Eleven cables and air tubes run through a robot arm as one bundle, which twists at the joints. Between the twisting lengths it must be held still, at three places.

Needed: 1,200 a year, three to a robot.

From the middle of the flat seat:
- two M4 threads at ±24 mm; the seat is at least 70 mm long and 14 mm wide
- bundle Ø21, its middle 17 mm above the seat, running across the line of the threads
- a slit rubber cushion surrounds the bundle: 31 wide, 33 high and 12 long when free, bore 20; it must be squeezed by about 1 mm each way
- pull along the bundle up to about 20 N, plus its twist

The bundle is already in place when the part is fitted, and there is only room for a driver from above. Sharp edges must not reach the cables.

The part has to come down over a bundle that is already laid, and press its cushion against the seat. A saddle with two feet does that with two screws from above.

It is a laser-cut strip of 1.5 mm galvanised steel, 12 mm wide like the cushion, with four bends. Inside it measures 30 × 32 mm, so the 31 × 33 cushion is squeezed by 1 mm in both directions and closes on the bundle. The rubber also keeps the strip's edges off the cables.

The feet end at ±30 mm, inside the 70 mm seat, with 4.5 mm holes at ±24. The bends have an inner radius of one thickness, so the flat of each foot starts at 18 mm, and an M4 button head clears the bend by about 2 mm. For 20 N, two M4 screws are far more than enough; the sheet is chosen to keep its shape when the cushion pushes back.

CAD program (FreeCAD, mm):

```python
"""Harness clamp."""

import FreeCAD as App
import Part
from FreeCAD import Vector

CLEAR = {3: 3.4, 4: 4.5, 5: 5.5, 6: 6.6, 8: 9, 10: 11}

CLAMP = dict(sheet=1.5, width=12, half=15, height=32, screws=24, end=30)


def drill(shape, points, d, top, depth):
    """Drill holes down from the height top."""
    holes = [Part.makeCylinder(d / 2, depth, Vector(x, y, top - depth)) for x, y in points]
    return shape.cut(holes)


def bend(shape, corners, radius):
    """Round the edges along y that pass through the given x and z."""
    edges = [
        e for e in shape.Edges
        if e.BoundBox.YLength > 1
        and any(abs(e.CenterOfMass.x - x) < 1e-4 and abs(e.CenterOfMass.z - z) < 1e-4
                for x, z in corners)
    ]
    return shape.makeFillet(radius, edges)


def saddle(half, height, end, sheet, width):
    """A saddle with two feet, bent from a strip with an inner radius of one thickness."""
    outside = half + sheet
    top = height + sheet
    side = [(end, sheet), (outside, sheet), (outside, top)]
    under = [(end, 0), (half, 0), (half, height)]
    outline = [(-x, z) for x, z in side] + side[::-1]
    outline += under + [(-x, z) for x, z in under[::-1]]

    points = [Vector(x, -width / 2, z) for x, z in outline]
    section = Part.Face(Part.makePolygon(points + points[:1]))
    body = section.extrude(Vector(0, width, 0))

    inner = [(s * x, z) for s in (-1, 1) for x, z in [(outside, sheet), (half, height)]]
    outer = [(s * x, z) for s in (-1, 1) for x, z in [(half, 0), (outside, top)]]
    body = bend(body, inner, sheet)
    return bend(body, outer, 2 * sheet)


CLAMP_HOLES = [(-CLAMP["screws"], 0), (CLAMP["screws"], 0)]


def make_harness_clamp():
    clamp = saddle(CLAMP["half"], CLAMP["height"], CLAMP["end"], CLAMP["sheet"], CLAMP["width"])
    return drill(clamp, CLAMP_HOLES, CLEAR[4], CLAMP["sheet"], CLAMP["sheet"])


result = make_harness_clamp()
Part.show(result)
```
